An operator's button box with an emergency stop stands on a post beside a welding robot.

- The post stands between a foot plate, 120 × 165 mm and 10 mm thick, on the floor, and a cap of 90 × 130 mm, also 10 mm thick. The cap's upper face is 925 mm over the floor.
- Two M8 screws with 13 mm heads come up through the cap, 54 mm either side of its middle along the long side. A key must reach them from below.
- The box's 8 mm cable runs down to a duct in the floor and must be protected.
- People lean on it: 150 N sideways at the top may move it by 1 mm at most.
- Spatter and dust. 200 a year.

Foot and cap fix the length: 925 - 10 - 10 = 905 mm. What is left to choose is the section. A hollow one protects the cable, and a square one gives straight weld seams on both plates.

Stiffness sets the size. A 70 mm square tube with 3 mm wall moves by 0.3 mm under 150 N at its top, and the force bends it at about 8 MPa. A 40 mm tube with the same wall would move by 1.9 mm, over the limit. A much larger one would crowd the screws. At 70 mm there are 12.5 mm between the tube and each screw head, enough for the weld and a key, and 10 mm of cap stand out on the long edges.

The tube is plain S235 hollow section, sawn square, welded and painted together with its plates. It needs no holes, as the cable enters and leaves through the plates.

The part in FreeCAD (millimetres):

```python
"""Button post. z = 0 is its lower end, on the foot plate, 10 over the floor."""

import FreeCAD as App
import Part
from FreeCAD import Vector

POST_WALL = 3
BUTTON_POST = (70, 905)


def prism(size, length, corner):
    """A square bar centred on the z axis; corner rounds its four long edges."""
    bar = Part.makeBox(size, size, length, Vector(-size / 2, -size / 2, 0))
    return bar.makeFillet(corner, [e for e in bar.Edges if e.BoundBox.ZLength > length / 2])


def square_tube(size, length, wall):
    outside = prism(size, length, 2 * wall)
    inside = prism(size - 2 * wall, length, wall)
    return outside.cut(inside)


result = square_tube(*BUTTON_POST, POST_WALL)
Part.show(result)
```
